The front of a sealed steering drive needs a cover that seals the turning shaft, stops its travel and carries the drive. It works at 200 m in the sea (2.0 MPa).

Heights run outward from the reducer's seat:

- Body: sealed spigot 98 mm across, shoulder at -10, six M4 threads on a 108 mm circle, the first on +X.
- Reducer: flange 95 mm across up to 8, its screw heads 90 mm up to 11, its body 74 mm up to 18, its output 62 mm up to 19.
- Output flange: 58 mm across, from 19 to 30. A 6 mm pin at 24.5 stands out of it to a radius of 34, towards +Y at mid-travel.
- Shaft: 20 mm. A lever starts at 52.
- Two PTFE shaft seals, each in a groove 3.2 wide and 3.75 deep.
- The shaft works over ±25° and must be stopped before 32°, at up to 30 N m.
- Mounting face at 34, with four M6 screws at (±40, ±16).

We need 30 a year.

Three bores of 98, 76 and 60 mm follow the reducer and output flange outward, so the wall thickens where the screws need it. The M6 threads end 6 mm above the widest bore and can't leak. The M4 heads are sunk to 17 mm, above that bore too.

A nose 50 mm across and 13 long gives each seal its own groove with a 3 mm land in front of it. It ends 5 mm short of the lever. The weak place is a 3 mm web, 5 mm wide, round the nose. Pressure puts at most 3.9 kN on the nose, or 23 N per mm of that ring. At the stop slot the thin part widens to 12.5 mm, and the web may see 23 × 6.3 × 6/3² = 97 MPa from the nose. The pressure on the thin part itself adds 2.0 × 12.5²/6 × 6/3² = 35 MPa at the nose's foot. Together that is about 131 MPa, some half of the yield of 6061-T6.

A milled slot lets the pin swing 29° to each side, where its ends catch it. At 30 N m the pin presses with about 940 N at a radius of 32 mm.

The cover is turned from 6061-T6 bar and hard anodised.

The part in FreeCAD (millimetres):

```python
"""Drive cover."""

import math
import FreeCAD as App
import Part
from FreeCAD import Vector

SHAFT_D = 20
DRIVE_D, DRIVE_NOSE_D, DRIVE_NOSE_LENGTH = 118, 50, 13
DRIVE_JOINT = -10
COVER_SCREW_SEAT = 17
SEAL_WIDTH, SEAL_DEPTH, SEAL_LAND, SEAL_GAP = 3.2, 3.75, 3, 0.15  # ISO 7425-2 grooves: each seal has its own, and is backed by a land
OUTPUT_FLANGE_THICK = 11
STOP_PIN_D = 6
STOP_ANGLE, STOP_SLOT_CORNER = 29, 3.5
REDUCER_FACE = 19  # strain wave unit 20
SPIGOT_D, BOLT_R, FACE = 98, 54, 34
MOUNT = (40, 16)
STEPS = ((12, 76), (20, 60))
STOP_SLOT = (24, 37.5)
PITCH = {6: 1}
CLEARANCE = {4: 4.5}
COUNTERBORE = {4: 8}

DRIVE_R = DRIVE_D / 2
OUTPUT_TOP = REDUCER_FACE + OUTPUT_FLANGE_THICK
NOSE = FACE + DRIVE_NOSE_LENGTH


def sin(degrees):
    return math.sin(math.radians(degrees))


def cos(degrees):
    return math.cos(math.radians(degrees))


def circle_of(r, count, z=0):
    return [Vector(r * cos(k * 360 / count), r * sin(k * 360 / count), z) for k in range(count)]


def corners(x, y, z=0):
    return [Vector(a * x, b * y, z) for a in (-1, 1) for b in (-1, 1)]


def drilled(places, d, depth):
    return [Part.makeCylinder(d / 2, depth, p - Vector(0, 0, depth)) for p in places]


def tapped(places, size, depth):
    pitch = PITCH[size]
    return drilled(places, size, depth) + drilled(places, size - pitch, depth + 2 * pitch)


def counterbored(places, size, depth, seat):
    """seat is the depth of the screw's head."""
    return drilled(places, CLEARANCE[size], depth) + drilled(places, COUNTERBORE[size], seat)


def outline(points):
    return Part.Face(Part.makePolygon(points + points[:1]))


def turn(points):
    """Revolves a half section (radius, z) about z."""
    section = outline([Vector(r, 0, z) for r, z in points])
    return section.revolve(Vector(0, 0, 0), Vector(0, 0, 1), 360)


def seal_grooves():
    """Where each begins, behind the land at the cover's nose."""
    return [NOSE - k * (SEAL_LAND + SEAL_WIDTH) for k in (2, 1)]


def cover_outside():
    r, nose_r = DRIVE_R, DRIVE_NOSE_D / 2 - 0.05
    return [(r, DRIVE_JOINT), (r, FACE - 0.5), (r - 0.5, FACE), (nose_r, FACE), (nose_r, NOSE - 1), (nose_r - 1, NOSE)]


def cover_inside():
    land = SHAFT_D / 2 + SEAL_GAP
    points = [(SPIGOT_D / 2 + 0.7, DRIVE_JOINT), (SPIGOT_D / 2, DRIVE_JOINT + 2)]
    for height, d in (*STEPS, (OUTPUT_TOP + 1, 2 * land)):
        points += [(points[-1][0], height), (d / 2, height)]
    return points + [(land, NOSE - 0.5), (land + 0.3, NOSE)]


def cover_holes():
    bolts = counterbored(circle_of(BOLT_R, 6, FACE), 4, FACE - DRIVE_JOINT, FACE - COVER_SCREW_SEAT)
    return bolts + tapped(corners(*MOUNT, FACE), 6, 14)


def stop_slot():
    """The output's stop pin meets its ends 4 degrees beyond the controller's range."""
    apex = -STOP_PIN_D / 2 / sin(STOP_ANGLE)
    bottom = OUTPUT_TOP - 1.5 - OUTPUT_FLANGE_THICK
    base = Vector(0, 0, bottom)
    ring = Part.makeCylinder(STOP_SLOT[1], OUTPUT_FLANGE_THICK, base).cut(
        Part.makeCylinder(STOP_SLOT[0], OUTPUT_FLANGE_THICK, base))
    wedge = outline([Vector(0, apex, bottom)] + [
        Vector(side * DRIVE_R * sin(STOP_ANGLE), apex + DRIVE_R * cos(STOP_ANGLE), bottom) for side in (1, -1)
    ]).extrude(Vector(0, 0, OUTPUT_FLANGE_THICK))
    slot = ring.common(wedge).Solids[0]
    upright = [e for e in slot.Edges if abs(e.Vertexes[0].Z - e.Vertexes[-1].Z) > 1]
    return slot.makeFillet(STOP_SLOT_CORNER, upright)


cover = turn(cover_outside() + cover_inside()[::-1])
for z in seal_grooves():
    cover = cover.cut(Part.makeCylinder(SHAFT_D / 2 + SEAL_DEPTH, SEAL_WIDTH, Vector(0, 0, z)))
cover = cover.cut(stop_slot())
for hole in cover_holes():
    cover = cover.cut(hole)

result = cover.removeSplitter()
Part.show(result)
```
